- A servo motor drives one of three gears that stand one behind another on a common axis. This pinion reaches the middle one.
- Datum: the shoulder of the motor's shaft.
- Shaft: 24 mm, 50 mm long, with a low key, 8 mm wide and 5 mm high, that stands 1.9 mm out of it, and an M8 thread in its end. A 32 mm washer, 3 mm thick, goes under the screw.
- Mating gear: 62 teeth, module 2, from 45 to 65 mm, on an axis 96 mm away.
- Its neighbours on that axis: one of 112 mm diameter from 20 to 40 mm, and one of 140 mm that begins at 85 mm.
- The pinion goes in with the motor, through a 93 mm hole.
- Duty: 27 N m at peak and up to 3,000 rpm, reversing, in grease.
- 1,500 a year.

With 62 teeth on the wheel and 96 mm centres, the pinion has 34 teeth of module 2. Its 72 mm tip circle passes the 93 mm hole.

The teeth start at 44 mm and are 22 mm wide, 1 mm more than the wheel on each side. Before them a plain 44 mm hub runs back to the shaft's shoulder. It passes the 112 mm gear with 18 mm to spare. The bore is 24 mm for 51 mm, just past the shaft's end, then opens to 34 mm. So washer and screw head sit inside the pinion, and the screw draws it against the shoulder.

The peak tooth force is 27 / 0.034 = 790 N, about 53 MPa in the tooth. At 3,000 rpm the teeth run at 11 m/s, so accuracy matters. The 16MnCr5 blank is turned, broached, hobbed and case-hardened, its bore is ground, and the flanks are honed from that bore.

The part in build123d (millimetres):

```python
"""J5 pinion."""

from collections import namedtuple
from math import acos, cos, degrees, pi, radians, sin, tan
from build123d import *

Round = namedtuple("Round", "outer inner", defaults=((),))  # steps of (diameter, from, to)
Gear = namedtuple("Gear", "teeth blank key")
Key = namedtuple("Key", "wide high long seat hub")


def up(z):
    return Pos(0, 0, z)


def polar(r, angle):
    return (r * cos(radians(angle)), r * sin(radians(angle)))


def rect(x0, y0, x1, y1, r=0):
    return [(x0, y0, r), (x1, y0, r), (x1, y1, r), (x0, y1, r)]


PITCH = {3: 0.5, 4: 0.7, 5: 0.8, 6: 1, 8: 1.25, 10: 1.5, 12: 1.75, 16: 2, 20: 2.5}
CLEAR = {3: 3.4, 4: 4.5, 5: 5.5, 6: 6.6, 8: 9, 10: 11, 12: 13.5, 16: 17.5, 20: 24}
HEAD = {3: 5.5, 4: 7, 5: 8.5, 6: 10, 8: 13, 10: 16, 12: 18, 16: 24, 20: 30}  # ISO 4762
KEY8 = Key(8, 5, 18, 3.1, 2.1)
CLINCH = {4: (5.4, 7.9, 2), 6: (8.7, 11, 4)}  # self-clinching nuts: shank, body, height
LEAD_IN = 0.5  # chamfer on turned ends and bores
MODULE, BACKLASH = 2, 0.08  # off each finished tooth; after hardening the flanks are honed from the ground bore, to ISO 1328 grade 6, for up to 16 m/s
PINIONS = {"J4": Gear(28, Round([(44, 0, 84), (60, 84, 106)], [(24, 0, 51), (34, 51, 106)]), KEY8),
           "J5": Gear(34, Round([(44, 0, 44), (72, 44, 66)], [(24, 0, 51), (34, 51, 66)]), KEY8),
           "J6": Gear(42, Round([(44, 0, 19), (88, 19, 41), (44, 41, 51)], [(24, 0, 51)]), KEY8)}
SIDE = Plane.XZ.location
CUT = Mode.SUBTRACT


def corners_of(points):
    """For each corner (x, y, radius) of a closed outline: where its arc begins, its middle, and where it ends."""
    arcs = []
    for before, here, after in zip([points[-1], *points[:-1]], points, [*points[1:], points[0]]):
        at, r = Vector(*here[:2]), here[2] if len(here) > 2 else 0
        a, b = (Vector(*before[:2]) - at).normalized(), (Vector(*after[:2]) - at).normalized()
        half = radians(a.get_angle(b)) / 2
        arcs.append((at + a * (r / tan(half)), at + (a + b).normalized() * (r / sin(half) - r), at + b * (r / tan(half))) if r else (at, at, at))
    return arcs


def outline(points):
    arcs, edges = corners_of(points), []
    for (a, middle, b), following in zip(arcs, arcs[1:] + arcs[:1]):
        if (a - b).length > 1e-6:
            edges.append(Edge.make_three_point_arc(a, middle, b))
        if (b - following[0]).length > 1e-6:
            edges.append(Edge.make_line(b, following[0]))
    return Face(Wire(edges))


def spun(profile):
    return Solid.revolve(outline(profile).moved(SIDE), 360, Axis.Z)


def turned(profile, at=Location(), mode=Mode.ADD):
    """Revolves a profile of (radius, z, corner radius) about the z of a place."""
    revolve(outline(profile).moved(at * SIDE), Axis.Z.located(at), mode=mode)


def disc(r, z0, z1, at=Location(), mode=Mode.ADD, hole=0, edge=0):
    turned([(hole, z0), (r, z0), (r, z1, edge), (hole, z1)], at, mode)


def pad(points, z0, z1, at=Location(), mode=Mode.ADD, edge=(0, 0), taper=0):
    """Extrudes an outline from z0 to z1 of a place, with its edges rounded at either end."""
    with BuildPart(mode=Mode.PRIVATE) as block:
        extrude(outline(points).moved(up(z0)), abs(z1 - z0), dir=(0, 0, 1 if z1 > z0 else -1), taper=taper)
        for z, r in zip((z0, z1), edge):
            if r:
                fillet(block.edges().filter_by_position(Axis.Z, z - 0.01, z + 0.01), r)
    add(block.part.moved(at), mode=mode)


def drilled_depth(holes):
    return holes.passage or holes.depth + 3 * PITCH[holes.d] * (holes.kind == "tap")


def drill_size(holes):
    if holes.kind in ("clear", "clinch"):
        return CLEAR[holes.d] if holes.kind == "clear" else CLINCH[holes.d][0]
    return {8: 6.8, 12: 10.2}.get(holes.d, holes.d - PITCH[holes.d]) if "tap" in holes.kind else holes.d - (0.2 if holes.d < 13 else 0.5)


def drill(table):
    """Cuts every row of holes of a piece."""
    for holes in table.values():
        r, core, deep = (drill_size(holes) if holes.kind in ("clear", "clinch") else holes.d) / 2, drill_size(holes) / 2, drilled_depth(holes)
        mouth = [(HEAD[holes.d] / 2 + 0.5, 0.5), (HEAD[holes.d] / 2 + 0.5, -holes.sunk), (r, -holes.sunk)] if holes.sunk else [(r, 0.5)]
        floor = [(r, -holes.depth), (core, -holes.depth), (core, -deep), (0, -deep - 0.6 * core)] if deep > holes.depth else [(r, -deep - 0.5), (0, -deep - 0.5)]
        tool = spun([(0, 0.5), *mouth, *floor])
        add([tool.moved(holes.at * Pos(*spot)) for spot in holes.spots], mode=CUT)


def groove(*grooves):
    for ring in grooves:
        disc(ring.outer, 0, ring.high, ring.at, CUT, hole=ring.inner)


def stepped(steps, inside=False):
    """The (radius, z) line of turned steps, with a lead-in on each edge that stands out."""
    way, line = -1 if inside else 1, []
    for k, (d, z0, z1) in enumerate(steps):
        rises = [way * (d - steps[n][0]) / 2 if 0 <= n < len(steps) else 9 for n in (k - 1, k + 1)]
        line += [(d / 2 - way * LEAD_IN, z0), (d / 2, z0 + LEAD_IN)] if rises[0] > 0.8 else [(d / 2, z0)]
        line += [(d / 2, z1 - LEAD_IN), (d / 2 - way * LEAD_IN, z1)] if rises[1] > 0.8 else [(d / 2, z1)]
    return line


def lathe(shape):
    inner = stepped(shape.inner, True) if shape.inner else [(0, shape.outer[0][1]), (0, shape.outer[-1][2])]
    turned(stepped(shape.outer) + inner[::-1])


def keyway(key, bore, z0, z1):
    pad(rect(0, -key.wide / 2, bore / 2 + key.hub, key.wide / 2), z0, z1, mode=CUT)


def half_tooth(module, teeth, backlash, r):
    """Half the angle that an involute tooth takes at a radius."""
    pitch = module * teeth / 2
    involute = lambda r: tan(angle := acos(min(1, pitch * cos(radians(20)) / r))) - angle
    return degrees((pi * module / 2 - backlash) / (2 * pitch) + involute(pitch) - involute(r))


def flank(module, teeth, backlash):
    """(radius, half angle of the tooth) at the root, at the start of the involute, on its way and at the tip."""
    pitch = module * teeth / 2
    tip, root = pitch + module, pitch - 1.25 * module
    start = max(pitch * cos(radians(20)), root)
    return [(r, half_tooth(module, teeth, backlash, r)) for r in (root, start, 0.57 * start + 0.43 * tip, tip)]


def toothed(teeth):
    (root, foot), *curve = flank(MODULE, teeth, BACKLASH)
    edges = []
    for a in (360 * k / teeth for k in range(teeth)):
        rising, falling = [polar(r, a - w) for r, w in curve], [polar(r, a + w) for r, w in curve[::-1]]
        edges += [Edge.make_three_point_arc(*rising), Edge.make_line(rising[2], falling[0]), Edge.make_three_point_arc(*falling), Edge.make_line(polar(root, a + foot), polar(root, a + 360 / teeth - foot))]
        if curve[0][0] > root:
            edges += [Edge.make_line(polar(root, a - foot), rising[0]), Edge.make_line(falling[2], polar(root, a + foot))]
    return Face(Wire(edges))


gear = PINIONS["J5"]
holes = None
grooves = ()

tip, z0, z1 = max(gear.blank.outer)
with BuildPart() as piece:
    lathe(gear.blank)
    groove(*grooves)
    with BuildSketch(Plane.XY.offset(z0)):
        Circle(tip / 2 + 1)
        add(toothed(gear.teeth), mode=CUT)
    extrude(amount=z1 - z0, mode=CUT)
    if gear.key:
        keyway(gear.key, min(gear.blank.inner)[0], 0, gear.blank.outer[-1][2])
    drill(holes or {})

result = piece.part
```
